Users of a hand riveter change its nosepieces with this tool, which must ride on the riveter itself. Datum: the rear rim of a plastic cap, on its axis.
- Nosepieces: 11 mm hexagon, 5 mm high, tightened by hand to about 5 Nm.
- Storage: trapped between the cap's rim, 45 mm across, and the 45 degree shoulder of a bottle that screws into the cap. The bottle's neck is 36.6 mm, or 38.2 mm over its thread, and its body 41 mm across. Its shoulder is 19.4 mm in radius at 1.5 mm behind the rim.
- A lug on the rim, 10.6 mm wide and 1.5 mm high, from 19.8 to 22.2 mm off the axis, is there to stop it turning.
- Beside the bottle, a handle closes to 25.8 mm off the axis at the rim, opening rearward by 11 degrees. From 10 mm behind the rim it bends inward, and from 24 mm it opens by only 4 degrees. Hands begin 76 mm behind the rim.
- It comes free when the bottle is unscrewed, with no other fastening.
- Oily hands, dry storage. Make 10,000 a year.

The only free room is a narrow gap between bottle and handle, so the tool is flat: C45 strip of 1.5 mm, pierced and blanked in one die, bent once, hardened and blackened.

One end is a collar with a 38.8 mm bore. It slips over the bottle's neck and is clamped by the shoulder. From there an 88 degree bend turns the blade back along the bottle. The blade's inner face starts 22.6 mm off the axis, 2 mm clear of the bottle.

The blade is 67 mm long and stops short of the hands. Its hexagon is 11.3 mm across flats, an easy fit on the 11 mm nosepieces, with about 3.5 mm of steel beyond the corner at the tip.

An 11 mm window runs from the collar through the bend into the blade. It takes the cap's lug, and leaves two legs of 6 mm to bend.

The model, in OpenSCAD:

```openscad
// Spanner.

$fn = 192;

SPANNER_T = 1.5;
SPANNER_BEND_Y = 20.1;
SPANNER_R = 2.5;
SPANNER_BEND = 88;
SPANNER_BLADE = 67;
COLLAR_R = 23;
COLLAR_BORE_R = 19.4;  // the spanner's collar is clamped between the cap and the bottle's shoulder
WINDOW_W = 11;
WINDOW_L = 30;
WINDOW_R = 4;
SPANNER_W = 23;
SPANNER_HEAD = 19;
SPANNER_HEAD_R = 9;
SPANNER_AF = 11.3;
SPANNER_RING = SPANNER_BLADE - SPANNER_HEAD / 2 - 0.5;
eps = 0.01;

module collar() {
    linear_extrude(SPANNER_T)
        difference() {
            union() {
                circle(COLLAR_R);
                translate([0, -SPANNER_W / 2])
                    square([SPANNER_BEND_Y + eps, SPANNER_W]);
            }
            circle(COLLAR_BORE_R);
            translate([SPANNER_BEND_Y + eps, -COLLAR_R])
                square([COLLAR_R, 2 * COLLAR_R]);
        }
}

module bend() {
    translate([SPANNER_BEND_Y, 0, SPANNER_R + SPANNER_T])
        rotate([90, 0, 0])
            rotate([0, 0, -90])
                rotate_extrude(angle = SPANNER_BEND)
                    translate([SPANNER_R, -SPANNER_W / 2])
                        square([SPANNER_T, SPANNER_W]);
}

// the window runs right through the bend
module window() {
    translate([0, -WINDOW_W / 2, -1])
        cube([2 * COLLAR_R, WINDOW_W, SPANNER_R + SPANNER_T + 2]);
}

module blade_outline() {
    hull() {
        offset(r = SPANNER_HEAD_R)
            offset(delta = -SPANNER_HEAD_R)
                polygon([
                    [0, -SPANNER_W / 2],
                    [SPANNER_BLADE, -SPANNER_HEAD / 2],
                    [SPANNER_BLADE, SPANNER_HEAD / 2],
                    [0, SPANNER_W / 2],
                ]);
        // square root end, sunk into the bend
        translate([-eps, -SPANNER_W / 2])
            square([eps, SPANNER_W]);
    }
}

// the blade is drawn flat, then turned up about the bend's axis
module blade() {
    translate([SPANNER_BEND_Y, 0, SPANNER_R + SPANNER_T])
        rotate([0, -SPANNER_BEND, 0])
            translate([0, 0, -SPANNER_R - SPANNER_T])
                linear_extrude(SPANNER_T)
                    difference() {
                        blade_outline();
                        offset(r = WINDOW_R)
                            square([2 * (WINDOW_L - WINDOW_R), WINDOW_W - 2 * WINDOW_R], center = true);
                        translate([SPANNER_RING, 0])
                            circle(d = SPANNER_AF / cos(30), $fn = 6);
                    }
}

union() {
    difference() {
        union() {
            collar();
            bend();
        }
        window();
    }
    blade();
}
```
